This block houses the sliding spool of a 3/2 air valve and joins a cylinder port to supply or exhaust. Datum: spool axis at the pilot end; z along it, y up.

- Spool: 58 mm long, 18.9 mm lands, moves from z = 0 to stop at z = 64. Seals at z = 5, 24, 34, 53 stand 19.4 mm across, 2.4 mm tall, in 2.15 mm grooves, and want 8% squeeze. The middle two switch the air.
- G1/4 ports for 12 mm studs: supply and exhaust below, cylinder above. Passages of 38.5 mm² or more.
- Two M5 panel bolts along x, 48 mm apart.
- End covers: M4 screws at x ±10, y ±22.5, 133 N each.
- Pilot cover takes supply air at x -12.3, y -11.3; spring cover breathes to exhaust at x 11, y -10.7.
- 10 bar; 300 g at most; 20,000 a year.

The 300 g limit rules out brass: the block holds about 83 cm³, which is 224 g in aluminium 6061-T6 and 700 g in brass. It is sawn 64 mm long from extruded bar, bored, milled and anodised.

A 19 mm bore squeezes each seal 0.2 mm, or 8%. Three 25 mm recesses lead the air round the spool and leave 3.5 mm of wall in the 32 mm width. The outlet recess has 30 degree ramps, 1.5 mm high. That is less than the groove depth, so they lead a lifted seal back.

The ports stop 11.5 mm from the axis, clear of the ramps. The smallest window is 9.8 × 4.8 = 47 mm². Threads run 13.4 mm deep for the studs.

Each air duct is a 1.85 mm lengthwise drilling that meets a cross drilling. A pressed 2 mm ball closes the cross drilling's mouth. The bolt holes lie 13.5 mm above the axis, which leaves 1.35 mm to the bore.

The part in FreeCAD (millimetres):

```python
"""Body."""

from math import radians, tan
import FreeCAD as App
import Part
from FreeCAD import Vector

BODY_L, BODY_W, BODY_H, BODY_R = 64, 32, 57, 1.5
AXIS_H, MID = BODY_H / 2, BODY_L / 2
BORE_D, GALLERY_D = 19, 25
SLOPE, BORE_LEAD = tan(radians(30)), 0.7  # of the edges that the seals cross
RAMP_L = 2.6  # the outlet's long ramps roof the switching seals as these leave and enter the bore
GALLERIES = [(15, 22.5, BORE_LEAD), (27, 37, RAMP_L), (41.5, 49, BORE_LEAD)]  # supply, outlet, exhaust: from, to, ramp
PORT_PITCH, PORT_DEPTH = 23, 17  # each port opens into its gallery only, above the ramps
SUPPLY_Z, EXHAUST_Z = MID - PORT_PITCH / 2, MID + PORT_PITCH / 2
PORTS = [(1, MID), (-1, SUPPLY_Z), (-1, EXHAUST_Z)]  # on top or underneath, and where
PORT_D = 13.157
PORT_DRILL = 11.8
PORT_THREAD = 14.9
SPOT_D, SPOT_DEPTH, PORT_MOUTH = 21.5, 1.5, 14.5
MOUNT_D, MOUNT_CBORE, MOUNT_DEPTH, MOUNT_Y, MOUNT_PITCH = 5.3, 10, 9, 13.5, 48  # for M5 bolts, ISO 273 fine
MOUNTS = [MID - MOUNT_PITCH / 2, MID + MOUNT_PITCH / 2]
SCREWS = [(x, y) for x in (-10, 10) for y in (-22.5, 22.5)]  # M4
M4_MOUTH = 4.6
M4_DRILL = 3.3
M4_THREAD = 10
M4_DEPTH = 13
DUCT_D = 1.85
DUCT_Y = -10.7
DUCT_X, FEED_X, FEED_Y, CROSS_DEPTH = 11, 12.3, -11.3, 11.5
ENDS = [(-1, 0, SUPPLY_Z, (FEED_X, FEED_Y)), (1, BODY_L, EXHAUST_Z, (DUCT_X, DUCT_Y))]  # side, end face, port, duct
DUCT_DEPTH = SUPPLY_Z + DUCT_D / 2


def drill(point, way, diameter, depth):
    """A round hole from a point, its way into the body."""
    return Part.makeCylinder(diameter / 2, depth, point, way)


def countersink(point, way, diameter):
    """A 90 degree countersink from a point, its way into the body."""
    return Part.makeCone(diameter / 2, 0, diameter / 2, point, way)


def bore_outline():
    """The spool bore with its three galleries, as (radius, z)"""
    r = BORE_D / 2
    points = [(r + BORE_LEAD * SLOPE, 0), (r, BORE_LEAD)]
    for a, b, ramp in GALLERIES:
        side = [(r, a), (r + ramp * SLOPE, a + ramp), (GALLERY_D / 2, a + ramp)]
        points += side + [(x, a + b - z) for x, z in reversed(side)]
    return points + [(r, BODY_L - BORE_LEAD), (r + BORE_LEAD * SLOPE, BODY_L)]


outline = [Vector(x, 0, z) for x, z in [(0, 0), *bore_outline(), (0, BODY_L), (0, 0)]]
bore = Part.Face(Part.makePolygon(outline)).revolve(Vector(0, 0, 0), Vector(0, 0, 1), 360)

body = Part.makeBox(BODY_W, BODY_H, BODY_L, Vector(-BODY_W / 2, -AXIS_H, 0))
corners = [e for e in body.Edges if abs(e.tangentAt(e.FirstParameter).z) > 0.99]
body = body.makeFillet(BODY_R, corners).cut(bore)

for side, z in PORTS:
    face = Vector(0, side * AXIS_H, z)
    floor = Vector(0, side * (AXIS_H - SPOT_DEPTH), z)
    way = Vector(0, -side, 0)
    body = body.cut(drill(face, way, SPOT_D, SPOT_DEPTH))
    body = body.cut(drill(face, way, PORT_DRILL, PORT_DEPTH))
    body = body.cut(countersink(floor, way, PORT_MOUTH))
    body = body.cut(drill(face, way, PORT_D, PORT_THREAD))

for z in MOUNTS:
    face = Vector(-BODY_W / 2, MOUNT_Y, z)
    way = Vector(1, 0, 0)
    body = body.cut(drill(face, way, MOUNT_D, BODY_W))
    body = body.cut(drill(face, way, MOUNT_CBORE, MOUNT_DEPTH))

for side, end, port, (duct_x, duct_y) in ENDS:
    way = Vector(0, 0, -side)
    for x, y in SCREWS:
        face = Vector(x, y, end)
        body = body.cut(drill(face, way, M4_DRILL, M4_DEPTH))
        body = body.cut(countersink(face, way, M4_MOUTH))
        body = body.cut(drill(face, way, 4, M4_THREAD))
    body = body.cut(drill(Vector(side * duct_x, duct_y, end), way, DUCT_D, DUCT_DEPTH))
    cross = Vector(side * BODY_W / 2, DUCT_Y, port)
    body = body.cut(drill(cross, Vector(-side, 0, 0), DUCT_D, CROSS_DEPTH))

result = body
Part.show(result)
```
